A drone's hatch is a 1 mm plastic sheet, 148 mm wide, held down only at its front and rear. This part lies across its underside and keeps its arch; each hatch has two, at places of equal shape, so 240 are needed a year. Measured from the crown, the underside falls 3.8 mm at 33 mm from the middle and 14 mm at 62 mm. A lengthwise spine, 3 mm thick and 15 mm deep, crosses at the middle and keeps its lower 7.5 mm there. The hatch drops into an opening that is clear to 66 mm each side, and the battery's handle lies 40 mm below the crown. Air suction pulls on the part with about 8 N, spread over its width.

The part must be stiff across the hatch, follow a curve and weigh little. A flat plate on edge does this, so it is laser-cut from 3 mm plywood, with the arch drawn straight into its upper edge for bonding.

It is 124 mm wide, which leaves 4 mm to the opening on each side. The lower edge is straight, 20 mm below the crown. The plate is therefore deepest in the middle, where bending is greatest, and about 6 mm deep at the ends.

A slot 3.2 mm wide comes up from below to 7.5 mm under the crown and drops over the spine. Some 7.3 mm of wood remains above it. Half the suction, 4 N at up to 37 mm, gives 0.15 N m there: 150 / 27 mm³ = 6 MPa, which plywood bears easily.

The part in FreeCAD (millimetres):

```python
"""Front hatch bow. The hatch has the same arch at both front places."""

import math
import FreeCAD as App
import Part
from FreeCAD import Vector

GLUE, RIM = 0.1, 0.08  # bond line, and half of it where two half shells meet
PLY = 3
DROOP, DROOP_FROM, DROOP_RUN = 20, 150, 225  # the nose hangs below the chord plane
STATIONS = (0, 0.02, 0.08, 0.18, 0.30, 0.44, 0.56, 0.66, 0.75, 0.84, 0.93, 0.99)
BODY_LINES = (  # y, leading edge, trailing edge, heights of the back
    (0, -78, 775, (8, 41, 71, 88, 95, 96, 89, 80, 68, 57, 49, 40)),
    (17, -75, 775, (8, 41, 70, 87, 94, 95, 88, 78, 66, 55, 46, 37)),
    (33, -69, 766, (9, 40, 68, 85, 91, 92, 85, 76, 64, 51, 39, 26)),
    (47, -60, 724, (11, 39, 65, 80, 87, 88, 82, 73, 61, 44, 26, 9)),
    (62, -48, 704, (13, 38, 60, 74, 81, 82, 75, 66, 51, 29, 8, 0)),
    (80, -28, 692, (14, 35, 53, 65, 72, 72, 64, 53, 36, 14, 1, 0)),
    (97, 20, 684, (13, 29, 43, 55, 61, 59, 49, 37, 20, 4, 0, 0)),
    (114, 93, 676, (10, 21, 33, 44, 49, 44, 34, 23, 8, 0, 0, 0)),
    (136, 146, 667, (6, 14, 25, 35, 38, 32, 23, 14, 2, 0, 0, 0)),
    (168, 169, 656, (3, 9, 20, 28, 30, 25, 17, 9, 0, 0, 0, 0)))
SPINE_H = 15
BOW_X = (175, 245, 355)
BOW_H = 20
BOW_W = 124


def steps(a, b, count):
    return [a + (b - a) * k / count for k in range(count + 1)]


def fair(points, t):
    """The point at t (0 to 1) of the cubic B-spline that these control points draw."""
    spans = len(points) - 3
    k = min(int(t * spans), spans - 1)
    knots = [min(max(k + i - 3, 0), spans) / spans for i in range(8)]
    p = list(points[k:k + 4])
    for r in (1, 2, 3):
        for j in range(3, r - 1, -1):
            f = (t - knots[j]) / (knots[j + 4 - r] - knots[j])
            p[j] = [a + (b - a) * f for a, b in zip(p[j - 1], p[j])]
    return p[3]


def reach(points, axis, value):
    """Where along that curve a coordinate has this value."""
    line, low, high = [(p[axis],) for p in points], 0, 1
    rising = fair(line, low) < fair(line, high)
    for _ in range(22):
        middle = (low + high) / 2
        low, high = (middle, high) if (fair(line, middle)[0] < value) == rising else (low, middle)
    return low


def droop(x):
    # DROOP_FROM is where the nose's droop begins, DROOP_RUN its length
    return -DROOP * (max(DROOP_FROM - x, 0) / DROOP_RUN) ** 2


def foil_row(y, front, back, heights):
    return [(front + s * (back - front), y, h + RIM) for s, h in zip((0, *STATIONS, 1), (0, *heights, 0))]


def body_net():
    half = [foil_row(*line) for line in BODY_LINES]
    return [[(x, -y, z) for x, y, z in row] for row in half[:0:-1]] + half


BACK = body_net()
BEDDING = 1.3 * GLUE  # against a formed skin


def row(v):
    return [fair(column, v) for column in zip(*BACK)]


def height(x, y, offset=0):
    """Height of the back's inside face, or of a face at this offset from it."""
    v = reach([points[0] for points in BACK], 1, y)
    u = reach(row(v), 0, x)
    at, aside, ahead = [Vector(*fair(row(v + dv), u + du)) for dv, du in ((0, 0), (1e-5, 0), (0, 1e-5))]
    normal = (ahead - at).cross(aside - at)
    normal.normalize()
    return at.z + offset / normal.z + droop(x)


def plate(outline, thickness=PLY):
    face = Part.Face(outline)
    upper = face.extrude(Vector(0, 0, thickness / 2))
    lower = face.extrude(Vector(0, 0, -thickness / 2))
    return upper.fuse(lower).removeSplitter()


def hatch_bow(x):
    """Bonded across the hatch inside the ledge's opening, and halved over the spine. Heights count from the crown."""
    crown = height(x, 0)
    points = []
    for t in steps(0, 1, 24):
        y = BOW_W * (t - 0.1 * math.sin(2 * math.pi * t)) - BOW_W / 2
        z = min(height(x + side, y, -BEDDING) for side in (-PLY / 2, PLY / 2))
        points.append(Vector(y, z - crown, 0))
    arch = Part.BSplineCurve()
    arch.interpolate(points)

    half = PLY / 2 + GLUE
    slot_top = -SPINE_H / 2 + GLUE / 2
    foot = Part.makePolygon([
        points[-1],
        Vector(BOW_W / 2, -BOW_H, 0),
        Vector(half, -BOW_H, 0),
        Vector(half, slot_top, 0),
        Vector(-half, slot_top, 0),
        Vector(-half, -BOW_H, 0),
        Vector(-BOW_W / 2, -BOW_H, 0),
        points[0],
    ])
    return plate(Part.Wire([arch.toShape(), *foot.Edges]))


result = hatch_bow(BOW_X[0])
Part.show(result)
```
